This cover closes the tail of a cargo drone's electronics bay, lets warm air out and carries an antenna. From the aircraft's vertical axis on the floor plate's top (x across, y aft, z up, mm), the plate ends at y 90 with 45 degree corners from (±55, 64), the deck lies at z 30, 6 mm posts stand at (±22, 82), and the plate has 3.4 mm screw holes at (±15, 82.5). Arms 26 wide leave at 50 degrees from the x axis; on the aft side of each, soldered bundles of three 2.5 mm wires pass 17.6 from its centre line near the floor and 25.4 from it in the upper half, and the cover must come off aft without unsoldering them. An upright SMA socket (6.35 mm thread) at (0, 98.5, 18) carries a 6 g, 55 mm antenna and has a 1.4 mm lead; 500 covers are needed a year, for dry outdoor use.

The wires decide the shape. Any closed hole round them would trap the cover, so its notches are open toward the arms and it slides straight aft. The shelf and the notches would draw upright from a mould, but the vents run across that draw and would need a side core, which 500 a year won't repay; it is printed in PA12.

The wall is 2 mm thick and stands 1.5 mm inside the plate's edge. At 29.7 mm high it leaves 0.3 mm under the deck, so the deck seats on metal. Two 7 mm bosses, 10 mm high, have 2.3 mm pilots for tapping screws from below and merge into the end wall.

The socket sits in a 6.65 mm hole in a 3.5 mm shelf. Two 2 mm ribs above the shelf brace it against knocks on the antenna, and leave 14 mm between them for the nut. Five upright slots, 10 x 2.5 mm, let air out, and the antenna's lead enters through the middle one.

The part in build123d (millimetres):

```python
"""Tail cover. The video antenna's lead comes in through the middle vent."""

import math
from build123d import *

ARM_ANGLE = 50  # from the cross axis
ARM_W, ARM_T, ARM_GAP = 26, 4, 22
ROOT_TO = 99
NOTCH_W = 9
TAPPING_PILOT = 2.3
LEAD_IN = 0.4
BASE_T = 3
Z_BASE = 69  # underside of the bottom plate
Z_LOWER = Z_BASE + BASE_T
Z_GAP = Z_LOWER + ARM_T
Z_UPPER = Z_GAP + ARM_GAP
Z_DECK = Z_UPPER + ARM_T
BAY_H = Z_DECK - Z_LOWER
BODY_X = 55
CORNER_Y = 64
END_Y = 90
CHIN_Y = 99  # the slanted sides are drawn out to here, then cut off at the end face
BODY_CORNER = 4
POST_Y = 82
COVER_T, COVER_INSET, COVER_PLAY = 2, 1.5, 0.3
COVER_H = BAY_H - COVER_PLAY
END_BOSS_X = 15
END_BOSS_INSET = 6
BOSS_D, BOSS_H = 7, 10
SHELF_W, SHELF_T, SHELF_OUT, SHELF_RIB = 18, 3.5, 10, (2, 8)  # carries an antenna socket outside a cover
TAIL_VENT_L, TAIL_VENT_W, TAIL_VENT_PITCH, TAIL_VENTS, TAIL_VENT_Z = 10, 2.5, 5, 5, 9
SMA_D = 6.35
VIDEO_SOCKET_Z = 90  # the video antenna stands on the tail
LOWER_WIRES_S, UPPER_WIRES_S = 17.6, 25.4  # where the wires of an arm enter the body, inboard of it
ARMS = [("rear left", ARM_ANGLE, 1, -1, 49, 23), ("rear right", 180 - ARM_ANGLE, -1, 1, 20, 63),
        ("front right", 180 + ARM_ANGLE, 1, -1, 22, 52), ("front left", 360 - ARM_ANGLE, -1, 1, 79, 18)]
ON_FLOOR = (Align.CENTER, Align.CENTER, Align.MIN)


def both_sides(half):
    return half + [(-x, y) for x, y in reversed(half)]


TAIL_Y = END_Y - COVER_INSET
VIDEO_SOCKET = Location((0, TAIL_Y + SHELF_OUT, VIDEO_SOCKET_Z))


def end_body(foot_y, wall):
    """The tail as a solid toward +y, less a wall: cut corners, and an end face that stands upright, since foot_y is TAIL_Y."""
    slant = BODY_X + CORNER_Y - (COVER_INSET + wall) * math.sqrt(2)
    with BuildPart() as body:
        with BuildSketch():
            Polygon(*both_sides([(slant - CORNER_Y, CORNER_Y), (slant - CHIN_Y, CHIN_Y)]), align=None)
        extrude(amount=COVER_H)
        with BuildSketch(Plane.YZ):
            Polygon((0, 0), (foot_y - wall, 0), (TAIL_Y - wall, BAY_H), (0, BAY_H), align=None)
        extrude(amount=BODY_X, both=True, mode=Mode.INTERSECT)
        fillet([e for e in body.edges() if abs(e.tangent_at().Z) > 0.5 and e.center().Y > POST_Y], BODY_CORNER + COVER_T - wall)
    return body.part


def end_wall(foot_y):
    """The wall from arm to arm, with two screw bosses. Its notches are open toward the arms, so that it slides off endwise past the phase wires."""
    outside, bosses = end_body(foot_y, 0), [(x, foot_y - END_BOSS_INSET) for x in (END_BOSS_X, -END_BOSS_X)]
    with BuildPart() as wall:
        add(outside)
        add(end_body(foot_y, COVER_T), mode=Mode.SUBTRACT)
        with BuildPart():
            with Locations(*bosses):
                Cylinder(BOSS_D / 2, BOSS_H, align=ON_FLOOR)
                Box(BOSS_D, END_BOSS_INSET, BOSS_H, align=(Align.CENTER, Align.MIN, Align.MIN))
            add(outside, mode=Mode.INTERSECT)
        with Locations(*[Location(boss, (180, 0, 0)) for boss in bosses]):
            CounterSinkHole(TAPPING_PILOT / 2, TAPPING_PILOT / 2 + LEAD_IN, counter_sink_angle=90, depth=BOSS_H - 1.5)
        for _, angle, inboard, *_ in ARMS[:2]:
            with Locations(Rot(0, 0, angle) * Pos(ROOT_TO - 10, 0, 0)):
                Box(50, ARM_W + 2 * COVER_PLAY, 3 * BAY_H, mode=Mode.SUBTRACT)
                with Locations((0, inboard * (LOWER_WIRES_S - 1), 0)):
                    Box(20, NOTCH_W + 2, 20, mode=Mode.SUBTRACT)
                with Locations((0, 0, BAY_H)):
                    Box(20, 2 * UPPER_WIRES_S + NOTCH_W, 28, mode=Mode.SUBTRACT)
    return wall.part


def socket_shelf():
    """Round a socket that points along z, from a wall toward -y; two ribs stand on the antenna's side."""
    with BuildPart() as shelf:
        with BuildSketch() as plan:
            with Locations((0, -SHELF_OUT - 1)):
                Rectangle(SHELF_W, SHELF_OUT + 1 + SMA_D, align=(Align.CENTER, Align.MIN))
            fillet(plan.vertices().group_by(Axis.Y)[-1], BODY_CORNER)
            Circle((SMA_D + COVER_PLAY) / 2, mode=Mode.SUBTRACT)
        extrude(amount=SHELF_T)
        with BuildSketch(*[Plane.YZ.offset(x) for x in (-SHELF_W / 2, SHELF_W / 2 - SHELF_RIB[0])]):
            Polygon((-SHELF_OUT - 1, SHELF_T), (0, SHELF_T), (-SHELF_OUT - 1, SHELF_T + SHELF_RIB[1]), align=None)
        extrude(amount=SHELF_RIB[0])
    return shelf.part


with BuildPart() as cover:
    add(end_wall(TAIL_Y))
    add(socket_shelf().moved(Pos(0, 0, -Z_LOWER) * VIDEO_SOCKET))
    with BuildSketch(Plane.XZ.offset(-TAIL_Y)):
        with Locations((0, TAIL_VENT_Z)), GridLocations(TAIL_VENT_PITCH, 0, TAIL_VENTS, 1):
            SlotOverall(TAIL_VENT_L, TAIL_VENT_W, rotation=90)
    extrude(amount=COVER_T, mode=Mode.SUBTRACT)

result = cover.part
```
